- This is the half of a mecanum wheel's hub that faces the vehicle. It takes the drive and must hold eight loose rollers while the wheel is put together.
- Datum: wheel axis and middle plane; "in" is towards the vehicle, whose side stands 16.5 in.
- Drive: a 6 mm hexagon from 12 in to 6 out, each flat tapering 0.6 degrees towards its outer end. A 2.2 mm screw enters that end from outside, through a cap that lies flat at 7.5 out and carries its head. Peak torque 0.072 N m.
- Roller pins: steel, 2 x 30 mm, centred on a 24.2 mm radius every 45 degrees, at 45 degrees to the axis. Seen from outside, their outboard ends lie anticlockwise. Roller bodies are barrels, 13.6 mm across at the middle, and end 12.05 mm from the pin's middle.
- Outer half: web from 6 to 7.5 out with a 9.7 mm centre hole and a slot 1.6 wide to radius 6.2, at the same angle as one pin's middle; three 5 mm sockets, 1 mm deep with their floors on the middle plane, every 120 degrees at radius 8.2, one of them opposite the slot, taking 2.2 x 6.5 mm screws with heads seated 1.5 out.
- Load: 40 N on a pin end. Yearly need: 200,000.

Eight loose rollers would fall out before the wheel is closed, so the seats grip: they are 1.92 mm wide for 2 mm pins. Their mouths are flared and open towards the middle plane, so each pin is pushed in and the mould needs no slide.

The torque goes through a socket 18 mm long, 6.2 mm over flats at its mouth, with the drive's own taper. The taper frees the mould core and leaves 0.1 mm on each flat. About 1.3 mm of wall remains at the hexagon's corners. A 1.5 mm floor closes the outer end for the centre screw to clamp on.

The same central boss passes through the other half's web, and a 1.4 mm key beside it lets the halves meet at only one angle. Three 4.8 mm posts centre the two in the 5 mm sockets and end at the middle plane, with pilots 6 mm deep for the 5 mm of screw that reaches them. ABS suits these thread-forming screws and the springy seats.

The model, in FreeCAD:

```python
"""Inner hub right hand."""

import math
import FreeCAD as App
import Part
from FreeCAD import Vector

DRAFT = 1
FINE_DRAFT = 0.6  # ribs, bores and seats
WALL = 1.6
PLAY = 0.1  # on one side
FIT = 0.2  # across a moulded spigot in its seat
LEAD_IN = 0.3
CORNER_R = 0.75  # inside, between two walls
ROOT_R = 0.4  # at the foot of a rib or boss
PILOT_D = 1.75  # at the mouth
CLEAR_D = 2.5
BOSS_D = 4.8
ROLLERS = 8
ROLLER_ANGLE = 45
ROLLER_CIRCLE_R = 24.2
PIN_D = 2
ROLLER_PIN_L = 30
PIN_GRIP = 0.08  # by which the inner hub's seats are narrower than the pins
SEAT_FLARE = 0.6
LOBE_IN = 12.3  # the lobe's two faces, along the roller
LOBE_OUT = 16.3
LOBE_R = 3.4
HUB_Z = 14.5
STAR_Z = 12  # underside of the toothed plate
TOOTH_R = 25
NOTCH_R = 17.6
TOOTH_SLOPE = 22
DRUM_R = 16.6
DISH_R = 15.1
DISH_Z = 12.9
WEB_Z = (6, 7.5)
HUB_SCREW_R = 8.2
HUB_SCREWS = 3
SOCKET_D = 9.4
SOCKET_Z = -12
HUB_KEY = (1.4, 6)  # width and outer radius of the key that clocks the halves
HEX_AF = 6


def lean(height, degrees=DRAFT):
    return abs(height) * math.tan(math.radians(degrees))


def polar(radius, degrees):
    return radius * math.cos(math.radians(degrees)), radius * math.sin(math.radians(degrees))


def box_outline(x0, x1, y0, y1):
    return [(x0, y0), (x1, y0), (x1, y1), (x0, y1)]


def polygon(points):
    """The flat face with these corners."""
    return Part.Face(Part.makePolygon(points + points[:1]))


def inset(points, by):
    """The counter-clockwise polygon moved inward."""
    corners = [Vector(x, y, 0) for x, y in points]
    moved = []
    for a, b, c in zip(corners[-1:] + corners[:-1], corners, corners[1:] + corners[:1]):
        u, v = (b - a).normalize(), (c - b).normalize()
        scale = by / (1 + u.dot(v))
        moved.append((b.x - (u.y + v.y) * scale, b.y + (u.x + v.x) * scale))
    return moved


def prism(points, z0, z1, draft=DRAFT):
    """The polygon at z0 drawn out to z1, narrowing by the draft; a negative draft widens."""
    foot = [Vector(x, y, z0) for x, y in points]
    head = [Vector(x, y, z1) for x, y in inset(points, lean(z1 - z0, draft))]
    sides = [[foot[k - 1], foot[k], head[k], head[k - 1]] for k in range(len(points))]
    return Part.Solid(Part.Shell([polygon(face) for face in (foot, head, *sides)]))


def slab(x0, x1, y0, y1, z0, z1, draft=FINE_DRAFT):
    return prism(box_outline(x0, x1, y0, y1), z0, z1, draft)


def turned(profile):
    """A solid of revolution about z from its (radius, z) corners."""
    return polygon([Vector(r, 0, z) for r, z in profile]).revolve(Vector(0, 0, 0), Vector(0, 0, 1), 360)


def ring(shape, count):
    """Copies of the shape, evenly spaced about z."""
    return [shape.rotated(Vector(0, 0, 0), Vector(0, 0, 1), 360 * k / count) for k in range(count)]


def peg(d, z0, z1, draft=FINE_DRAFT):
    """A round of diameter d at z0 that narrows towards z1; a negative draft widens."""
    return turned([(0, z0), (d / 2, z0), (d / 2 - lean(z1 - z0, draft), z1), (0, z1)])


def pilot(mouth, floor):
    """The cored hole for a self-tapping screw, with a lead-in at its mouth."""
    way, wide = math.copysign(LEAD_IN, floor - mouth), PILOT_D / 2
    end = wide - lean(floor - mouth, FINE_DRAFT)
    return turned([(0, mouth), (wide + LEAD_IN, mouth), (wide, mouth + way), (end, floor), (0, floor)])


def is_level(edge, z):
    return all(abs(p.z - z) < 1e-4 for p in edge.discretize(3))


def rim(shape, z):
    """Its edges that lie level at z."""
    return [edge for edge in shape.Edges if is_level(edge, z)]


def boss(d, top, floor, radius=ROOT_R):
    """A round of diameter d at its top, with draft and a fillet at its foot."""
    foot, under = d / 2 + lean(top - floor, FINE_DRAFT), floor - math.copysign(PLAY, top - floor)
    body = turned([(0, top), (d / 2, top), (foot, floor), (foot + radius, floor), (foot + radius, under), (0, under)])
    return body.makeFillet(radius, [min(rim(body, floor), key=lambda edge: edge.Length)])


def rounded(pocket, mouth, radius=CORNER_R):
    """The pocket with all its corners rounded, but for the rim of its mouth."""
    return pocket.makeFillet(radius, [edge for edge in pocket.Edges if not is_level(edge, mouth)])


def trimmed(shape, point, normal):
    """The shape without what lies beyond the plane, on the side of its normal."""
    return shape.cut(Part.makeCylinder(200, 200, point, normal))


def faceted(facets, inside):
    """The convex body round the point inside. Each facet is a point and a normal, of either sense."""
    body = Part.makeBox(100, 100, 100, Vector(-50, -50, -50))
    for point, normal in facets:
        sense = -1 if normal.dot(inside - point) > 0 else 1
        body = trimmed(body, point, normal * sense)
    return body


def through(a, b, c):
    """The facet through three points."""
    return a, (b - a).cross(c - a).normalize()


def along(a, b):
    """The facet along x through two (y, z) points."""
    return through(Vector(0, *a), Vector(0, *b), Vector(1, *a))


def level(z):
    return Vector(0, 0, z), Vector(0, 0, 1)


def shifted(facet, by):
    """The facet moved along its normal."""
    point, normal = facet
    return point + normal * by, normal


SLANT = math.sin(math.radians(ROLLER_ANGLE))
ROLLER_PITCH = 360 / ROLLERS
ROLLER_PLANE = App.Placement(Vector(0, 0, 0), App.Rotation(Vector(1, 0, 0), -ROLLER_ANGLE))  # z along the first roller of a right-hand wheel
LOBE_EDGE_Y = LOBE_OUT / SLANT - HUB_Z  # where the lobe's outer face leaves the flat teeth
NOTCH = (math.sqrt(NOTCH_R ** 2 - LOBE_EDGE_Y ** 2), LOBE_EDGE_Y)
TOOTH_TIP = [polar(TOOTH_R, -1), (math.sqrt(TOOTH_R ** 2 - LOBE_EDGE_Y ** 2), LOBE_EDGE_Y)]


def on_roller(along_it, above):
    """(y, z) of a point along the first roller and above its axis."""
    return (along_it - above) * SLANT, (along_it + above) * SLANT


def spun(point, degrees):
    return App.Rotation(Vector(0, 0, 1), degrees).multVec(point)


def tooth_flank(degrees=0.0):
    """The plane of a tooth's sloping side; its normal points out of the tooth."""
    root = spun(Vector(*NOTCH, HUB_Z), degrees - ROLLER_PITCH)
    tip = spun(Vector(*TOOTH_TIP[0], HUB_Z), degrees)
    out = (tip - root).normalize().cross(Vector(0, 0, 1))
    return root, (out + Vector(0, 0, lean(1, TOOTH_SLOPE))).normalize()


def hub_tooth():
    tip = through(Vector(*TOOTH_TIP[0], HUB_Z), Vector(*TOOTH_TIP[1], HUB_Z),
                  Vector(TOOTH_TIP[0][0] + lean(HUB_Z - STAR_Z, 7), TOOTH_TIP[0][1], STAR_Z))
    inner = Vector(12, 0, 0), Vector(1, 0, 0)
    back = through(Vector(0, 0, 0), Vector(0, 0, 1), Vector(*polar(1, -20), 0))
    outer = ROLLER_PLANE.multVec(Vector(0, 0, LOBE_OUT)), ROLLER_PLANE.Rotation.multVec(Vector(0, 0, 1))
    return faceted([level(HUB_Z), level(STAR_Z), tip, inner, back, tooth_flank(), outer], Vector(20, 4, 13))


def hub_arm(seat_w):
    """One flat tooth, and the lobe that slopes away from it and holds a roller pin in an open seat with a flared mouth."""
    flank = tooth_flank(ROLLER_PITCH)
    corners = [(ROLLER_CIRCLE_R, -LOBE_R), (ROLLER_CIRCLE_R - 0.2, -5.2), (12, -5.2), (12, LOBE_R), (ROLLER_CIRCLE_R, LOBE_R)]
    corners = [Vector(x, y, LOBE_IN) for x, y in corners]
    nose = Part.Arc(corners[-1], Vector(ROLLER_CIRCLE_R + LOBE_R, 0, LOBE_IN), corners[0]).toShape()
    outline = Part.Wire(Part.makePolygon(corners).Edges + [nose])
    lobe = Part.Face(outline).extrude(Vector(0, 0, LOBE_OUT - LOBE_IN)).transformed(ROLLER_PLANE.toMatrix())
    lobe = trimmed(lobe, *level(HUB_Z))
    point, normal = shifted(flank, -WALL)
    lobe = trimmed(lobe, point, normal * -1)

    low = on_roller(LOBE_OUT, -LOBE_R)
    web = [flank, shifted(flank, -WALL), level(HUB_Z - 1), along(on_roller(LOBE_IN + 1, 0), on_roller(LOBE_IN + 1, 1)),
           along(on_roller(0, -LOBE_R), low), along(low, (low[0] + lean(5, 3), low[1] + 5))]
    arm = lobe.fuse(faceted(web, Vector(16.4, 12, 11.5))).removeSplitter()  # the next tooth's side, carried down to the lobe
    arm = arm.fuse(hub_tooth()).removeSplitter()

    end, half = ROLLER_PIN_L / 2 + PLAY, (PIN_D + FIT) / 2
    back_y, back_z = on_roller(end, -half)
    seat = [on_roller(10, half), on_roller(end, half), (back_y, back_z), (back_y + lean(0.8), back_z - 0.8),
            (back_y + lean(back_z - 2.8, 15), 2), (on_roller(10, half)[0], 2)]
    inner, outer = (ROLLER_CIRCLE_R + s * (seat_w / 2 - lean(STAR_Z - back_z, FINE_DRAFT)) for s in (-1, 1))
    seat = polygon([Vector(ROLLER_CIRCLE_R - PIN_D, y, z) for y, z in seat]).extrude(Vector(2 * PIN_D, 0, 0))
    arm = arm.cut(seat.common(slab(inner, outer, 0, 20, STAR_Z, 1, -FINE_DRAFT)))
    flare = slab(inner - SEAT_FLARE, outer + SEAT_FLARE, -half, LOBE_R + 1, LOBE_IN, LOBE_IN + SEAT_FLARE + 0.2, 45)
    return arm.cut(flare.transformed(ROLLER_PLANE.toMatrix())).removeSplitter()


def hub_star(seat_w):
    """What both hub halves share: drum, web, teeth and lobes, for a right-hand wheel."""
    inner = DISH_R - lean(DISH_Z - WEB_Z[1])
    star = peg(2 * NOTCH_R, STAR_Z, HUB_Z, draft=0).fuse(peg(2 * DRUM_R, STAR_Z, 0, draft=DRAFT)).removeSplitter()
    star = star.makeFillet(CORNER_R, [min(rim(star, STAR_Z), key=lambda edge: edge.Length)])
    star = star.multiFuse(ring(hub_arm(seat_w), ROLLERS)).removeSplitter()
    star = star.cut(turned([(0, HUB_Z), (NOTCH_R - 0.4, HUB_Z), (DISH_R, DISH_Z), (inner, WEB_Z[1]), (0, WEB_Z[1])]))
    star = star.cut(peg(2 * DISH_R, 0, WEB_Z[0], draft=DRAFT)).removeSplitter()
    return star.makeFillet(CORNER_R, [edge for z in WEB_Z for edge in rim(star, z) if len(edge.Vertexes) == 1])


def hexagon(flats):
    return [polar(flats / math.sqrt(3), 60 * k) for k in range(6)]


def inner_hub():
    """Its z points to the hull. Its seats grip the pins, so that the rollers stand while the outer half comes down."""
    hub = hub_star(PIN_D - PIN_GRIP)
    key = slab(-HUB_KEY[1], -SOCKET_D / 2 + 0.5, -HUB_KEY[0] / 2, HUB_KEY[0] / 2, -WEB_Z[1], WEB_Z[0], -FINE_DRAFT)
    hub = hub.fuse(key).removeSplitter()
    hub = hub.multiFuse([boss(SOCKET_D, -WEB_Z[1], WEB_Z[0], radius=CORNER_R),
                         boss(SOCKET_D + 0.3, -SOCKET_Z, WEB_Z[1], radius=CORNER_R)]).removeSplitter()
    socket = prism(hexagon(HEX_AF + FIT), -SOCKET_Z, -WEB_Z[0], FINE_DRAFT)
    hub = hub.cut(rounded(socket, -SOCKET_Z, ROOT_R))
    hub = hub.cut(prism(hexagon(HEX_AF + 0.8), -SOCKET_Z, -SOCKET_Z - 0.5, 45))
    hub = hub.cut(peg(CLEAR_D, -WEB_Z[1], -WEB_Z[0], draft=0))
    at = Vector(HUB_SCREW_R, 0, 0)
    hub = hub.multiFuse(ring(boss(BOSS_D, 0, WEB_Z[0]).translated(at), HUB_SCREWS)).removeSplitter()
    for hole in ring(pilot(0, WEB_Z[0]).translated(at), HUB_SCREWS):
        hub = hub.cut(hole)
    return hub.removeSplitter()


result = inner_hub()
Part.show(result)
```
